This piece bolts a servo motor to its machine and carries the front bearing. Datum: mounting face on the shaft axis, z rearward, y up, in mm.
- Machine: 140 square frame; pilot 130 j6, 3.5 high; four M10 bolts on a 165 circle at 45 degrees, reached from behind.
- Bearing 35 x 80 x 21 from z 18.5, sliding back up to 0.7. Ahead of it: wave spring, 80 x 2.5 circlip at z 13.5, seal 35 x 80 x 10 at z 3.5.
- Housing: face at z 28, bore 126 JS7; M5 threads at (±41.5, ±57) and (±57, ±41.5); 3 mm dowel at (30, -62.5), 4 proud.
- Shaft behind the bearing: 44 across. Resin starts at z 45.5.
- M4 earth stud on top, z 12.
- Bearing load 1.7 kN, torque 27 N m, 110 °C, IP65.
- 4,000 a year.

The part joins a plate, a bearing hub and a spigot, with hollows between. At 4,000 a year a steel die pays, so I cast it by gravity in A356 and turn the fits.

Seal, circlip and bearing share one 80.02 mm bore, cut in one pass from the front. It ends at z 40.2, which leaves the 0.7 mm of slide, and a 71 mm throat clears the shaft. The hub's face lies 1.5 mm behind the mounting face, so it can't keep the plate off the machine.

A 6 mm web joins hub and plate. Four ribs, 11 mm wide at the root, stiffen the hub against the 1.7 kN and feed the screw bosses as the metal freezes. The hub ends at z 44, clear of the resin.

Eight counterbores, 5.5 mm deep, sink the M5 heads below the mounting face. The rear spigot is 125.98 mm across, with an O-ring groove. Corner notches behind the 12 mm plate make room for the bolt heads.

CAD program (build123d, mm):

```python
"""Front flange."""

import functools
import math
from build123d import *

HOUSING_AT = 28
AXIS_HEIGHT = 69.5
TOP, FLAT, LOBE, NOTCH = 69, 35.5, 62.5, 48
BARREL_R, NOTCH_R, EDGE_R = 70, 7, 2
STOCK, DRAFT, CORE_DRAFT, CAST_R, SMALL_R = 1, 1, 2, 2.5, 1.5
LEAD_IN = 0.5
EDGE_BREAK = 0.3  # on cut edges that a hand meets
THREAD = {2.5: (0.45, 2.05, 2.9), 3: (0.5, 2.5, 3.4), 4: (0.7, 3.3, 4.5), 5: (0.8, 4.2, 5.5), 8: (1.25, 6.8, 9)}
DRILL_POINT = 118
FLANGE, PLATE, PLATE_CORNER, PLATE_R, PLATE_BOW_R, PLATE_CHAMFER = 140, 12, 69, 10, 500, 0.8
NECK_R = 69.5
BOLT_CIRCLE, BOLT_HOLE = 165, 11
PILOT_D, PILOT_H, PILOT_BORE = 130, 3.5, 120
RECESS_AT, RECESS_DRAFT = 6, 5
HUB_D, HUB_AT, HUB_END_AT = 94, 1.5, 44
HUB_THROAT = 71  # the shoulder behind the bearing
RIBS, RIB, RIB_TOP_AT = 4, 11, 34  # they stiffen the hub, and feed the screw bosses as the casting freezes
SCREW_NEAR, SCREW_FAR = 41.5, 57
HEAD_BORE, HEAD_DEPTH = 9, 5.5
STUD_AT = 12
STUD_SEAT_D = 10
STUD_TAP = (4, 8, 9.5)
FRONT_SPIGOT_D = 126
SPIGOT = 7
SPIGOT_WALL = 4.5
SPIGOT_PLAY = 0.02
GLAND_W = 2.7
GLAND_DEPTH = 1.55
GLAND_FROM = 2
DOWEL_HOLE = 3.1
DOWEL_DEPTH = 5.5
FRONT_DOWEL = (30, -62.5)
FRONT_BEARING, FRONT_BEARING_AT = (35, 80, 21), 18.5  # 6307, floating
BORE_PLAY = 0.02  # H7 seats of the outer rings
FRONT_CLIP = (83.5, 2.5, 2.65, 7, 8.5)
FLOAT = 0.7  # room for the front bearing to move back as the housing warms
SEAL_AT, SEAL_W = 3.5, 10
FRONT_CLIP_AT = SEAL_AT + SEAL_W
SHOULDER_AT = FRONT_BEARING_AT + FRONT_BEARING[2]
THROAT_AT = SHOULDER_AT + FLOAT
BOTTOM = (Align.CENTER, Align.CENTER, Align.MIN)


def polar(r, angle):
    return r * math.cos(math.radians(angle)), r * math.sin(math.radians(angle))


def tan(angle):
    return math.tan(math.radians(angle))


def four(x, y):
    return [(x, y), (-x, y), (-x, -y), (x, -y)]


FLANGE_SCREWS = four(SCREW_NEAR, SCREW_FAR) + four(SCREW_FAR, SCREW_NEAR)
BOLT_HOLES = four(*polar(BOLT_CIRCLE / 2, 45))


def outline(corners, plane=Plane.XY, grow=0):
    """A sketch through corners (x, y) or (x, y, radius), grown all round."""
    with BuildSketch(plane) as sketch:
        Polygon(*[c[:2] for c in corners])
        for x, y, radius in (c for c in corners if len(c) == 3):
            fillet(sketch.vertices().sort_by_distance((x, y, 0))[0], radius)
        if grow:
            offset(amount=grow)
    return sketch.sketch


def section(*corners):
    """A half section through (radius, z), to be revolved about Z."""
    return outline(corners, Plane.XZ)


def ring(bore, outside, z0, z1):
    return section((bore / 2, z0), (outside / 2, z0), (outside / 2, z1), (bore / 2, z1))


def tangent(radius, x, y):
    """The angle at which a line from (x, y) touches the barrel."""
    return math.degrees(math.atan2(y, x) - math.acos(radius / math.hypot(x, y)))


def body_corners(barrel=BARREL_R, foot=LOBE, foot_r=EDGE_R):
    up, down = tangent(barrel, LOBE, NOTCH), tangent(barrel, foot, NOTCH)
    apex = polar(barrel / math.cos(math.radians((up + down) / 2)), (up - down) / 2)
    side = [(FLAT, -TOP, EDGE_R), (NOTCH, -LOBE, EDGE_R), (NOTCH, -NOTCH, NOTCH_R), (foot, -NOTCH, foot_r), (*apex, barrel),
            (LOBE, NOTCH, EDGE_R), (NOTCH, NOTCH, NOTCH_R), (NOTCH, LOBE, EDGE_R), (FLAT, TOP, EDGE_R)]
    return side + [(-x, y, r) for x, y, r in reversed(side)]


def drill_cone(d):
    return d / 2 / tan(DRILL_POINT / 2)


def blind_hole(d, depth, wide=None, wide_depth=None):
    """The room of a drilled hole down from z = 0; its upper part may be tapped or reamed wider."""
    upper = [(wide / 2, 1), (wide / 2, -wide_depth), (d / 2, -wide_depth)] if wide else [(d / 2, 1)]
    with BuildPart() as hole:
        revolve(section((0, 1), *upper, (d / 2, -depth), (0, -depth - drill_cone(d))), Axis.Z)
    return hole.part


def tapped_hole(size, thread, depth):
    return blind_hole(THREAD[size][1], depth, size, thread)


def front_face(z):
    """The face at z that looks forward, with X as on the piece turned over."""
    return Plane((0, 0, z), x_dir=(1, 0, 0), z_dir=(0, 0, -1))


def from_front(z, points):
    return [front_face(z).location * Pos(x, -y) for x, y in points]


def from_rear(z, points):
    return [Pos(x, y, z) for x, y in points]


def circles(part, d, z):
    """The round edges of this diameter at z."""
    return part.edges().filter_by(GeomType.CIRCLE).filter_by(lambda edge: abs(2 * edge.radius - d) < 0.01 and abs(edge.arc_center.Z - z) < 0.01)


def top_face(x, z):
    return Plane((x, TOP, z), x_dir=(1, 0, 0), z_dir=(0, 1, 0))


def spigot(d, root, way, play=SPIGOT_PLAY):
    """A spigot's outside from its root at z to its tip, with the O-ring's groove and a lead-in."""
    r, floor = (d - play) / 2, d / 2 - GLAND_DEPTH
    steps = [(r, 0), (r, GLAND_FROM), (floor, GLAND_FROM), (floor, GLAND_FROM + GLAND_W), (r, GLAND_FROM + GLAND_W), (r, SPIGOT - LEAD_IN), (r - LEAD_IN, SPIGOT)]
    return [(x, root + way * z) for x, z in steps]


def cast_spigot(d, root, tip):
    """A spigot as cast, solid, with its stock, its draft and a fillet at its root."""
    way, r = math.copysign(1, tip - root), d / 2 + STOCK
    face, toe = root + way * STOCK, r + 2
    return section((0, root), (toe, root), (toe, face), (r + 0.2, face, SMALL_R), (r, tip), (0, tip))


def clip_groove(r, clip, z):
    return [(r, z), (clip[0] / 2, z), (clip[0] / 2, z + clip[2]), (r, z + clip[2])]


@functools.cache
def flange_casting():
    """Parted at the back of the plate. The hub's end is cast shut, as the seat of the riser."""
    half = [(PLATE_CORNER, -AXIS_HEIGHT, PLATE_R), (FLANGE / 2, 0, PLATE_BOW_R), (PLATE_CORNER, AXIS_HEIGHT, PLATE_R)]
    neck, tip = HOUSING_AT - PLATE, HOUSING_AT + SPIGOT + STOCK
    lip, hub_end, wall = -PILOT_H - STOCK, HUB_END_AT + STOCK, FRONT_SPIGOT_D / 2 - SPIGOT_WALL
    bore, step = FRONT_BEARING[1] / 2 - STOCK, THROAT_AT - STOCK
    core, recess = tan(CORE_DRAFT), tan(RECESS_DRAFT)
    with BuildPart() as hollow:  # between hub and wall, crossed by ribs
        revolve(section((HUB_D / 2, PLATE, CAST_R), (wall - (tip - PLATE) * core, PLATE, CAST_R), (wall + (hub_end - tip) * core, hub_end),
                        (HUB_D / 2 - (hub_end - PLATE) * core, hub_end)), Axis.Z)
        with BuildSketch(Plane.XY.offset(PLATE - 1)):
            with PolarLocations((HUB_D / 2 + wall) / 2, RIBS, 45):
                Rectangle(20, RIB)
        extrude(amount=RIB_TOP_AT - PLATE + 1, taper=CORE_DRAFT, mode=Mode.SUBTRACT)
        fillet(hollow.edges(Select.NEW), SMALL_R)
    with BuildPart() as casting:
        extrude(outline(half + [(-x, -y, r) for x, y, r in half], front_face(PLATE)), PLATE + STOCK, taper=DRAFT)
        chamfer(casting.faces().sort_by(Axis.Z)[0].edges(), PLATE_CHAMFER + STOCK)
        extrude(outline(body_corners(NECK_R), Plane.XY.offset(PLATE), neck * tan(DRAFT)), neck + STOCK, taper=DRAFT)
        revolve(cast_spigot(PILOT_D, 0, lip), Axis.Z)
        revolve(cast_spigot(FRONT_SPIGOT_D, HOUSING_AT, tip), Axis.Z)
        revolve(ring(0, HUB_D + 2, tip, hub_end), Axis.Z)
        with Locations(top_face(0, STUD_AT)):  # stock on the earth stud's seat
            Cone(STUD_SEAT_D / 2, STUD_SEAT_D / 2 - STOCK, STOCK, align=BOTTOM)
        add(hollow.part, mode=Mode.SUBTRACT)
        revolve(section((0, lip), (PILOT_BORE / 2 + STOCK * recess, lip), (PILOT_BORE / 2 - (RECESS_AT + PILOT_H) * recess, RECESS_AT, CAST_R),
                        (HUB_D / 2 + (RECESS_AT - HUB_AT) * recess, RECESS_AT, CAST_R), (HUB_D / 2 - STOCK * recess, HUB_AT - STOCK), (bore, HUB_AT - STOCK),
                        (bore - step * core, step, SMALL_R), (0, step)), Axis.Z, mode=Mode.SUBTRACT)
    return casting.part


FLANGE_BORE_R = (FRONT_BEARING[1] + BORE_PLAY) / 2

far, pilot = FLANGE, PILOT_D / 2
with BuildPart() as flange:
    add(flange_casting())
    # mounting face and pilot
    revolve(section((far, 0), (pilot, 0), (pilot, LEAD_IN - PILOT_H), (pilot - LEAD_IN, -PILOT_H), (0, -PILOT_H), (0, -PLATE), (far, -PLATE)), Axis.Z, mode=Mode.SUBTRACT)
    # hub face, and one bore for seal, circlip and bearing, down to its shoulder
    revolve(section((0, -PILOT_H), (HUB_D / 2 + 1, -PILOT_H), (HUB_D / 2 + 1, HUB_AT + EDGE_BREAK + 1), (HUB_D / 2 - EDGE_BREAK, HUB_AT),
                    (FLANGE_BORE_R + LEAD_IN, HUB_AT), (FLANGE_BORE_R, HUB_AT + 1.5),
                    *clip_groove(FLANGE_BORE_R, FRONT_CLIP, FRONT_CLIP_AT), (FLANGE_BORE_R, THROAT_AT), (HUB_THROAT / 2, THROAT_AT), (HUB_THROAT / 2, HUB_END_AT),
                    (HUB_D / 2 + 1, HUB_END_AT), (HUB_D / 2 + 1, far), (0, far)), Axis.Z, mode=Mode.SUBTRACT)
    # joint face and spigot
    revolve(section((far, HOUSING_AT), *spigot(FRONT_SPIGOT_D, HOUSING_AT, 1), (HUB_D / 2 + 2, HOUSING_AT + SPIGOT), (HUB_D / 2 + 2, far), (far, far)), Axis.Z, mode=Mode.SUBTRACT)
    with Locations(*from_front(0, BOLT_HOLES)):
        Hole(BOLT_HOLE / 2)
    with Locations(*from_front(0, FLANGE_SCREWS)):
        CounterBoreHole(THREAD[5][2] / 2, HEAD_BORE / 2, HEAD_DEPTH)
    with Locations(*from_rear(HOUSING_AT, [FRONT_DOWEL])):
        add(blind_hole(DOWEL_HOLE, DOWEL_DEPTH), mode=Mode.SUBTRACT)
    with Locations(top_face(0, STUD_AT)):
        Cylinder(STUD_SEAT_D / 2, 2, align=BOTTOM, mode=Mode.SUBTRACT)
        add(tapped_hole(*STUD_TAP), mode=Mode.SUBTRACT)
    mouths = (BOLT_HOLE, 0), (BOLT_HOLE, PLATE), (HEAD_BORE, 0), (PILOT_BORE, -PILOT_H)
    chamfer([edge for d, z in mouths for edge in circles(flange, d, z)], EDGE_BREAK)

result = flange.part
```
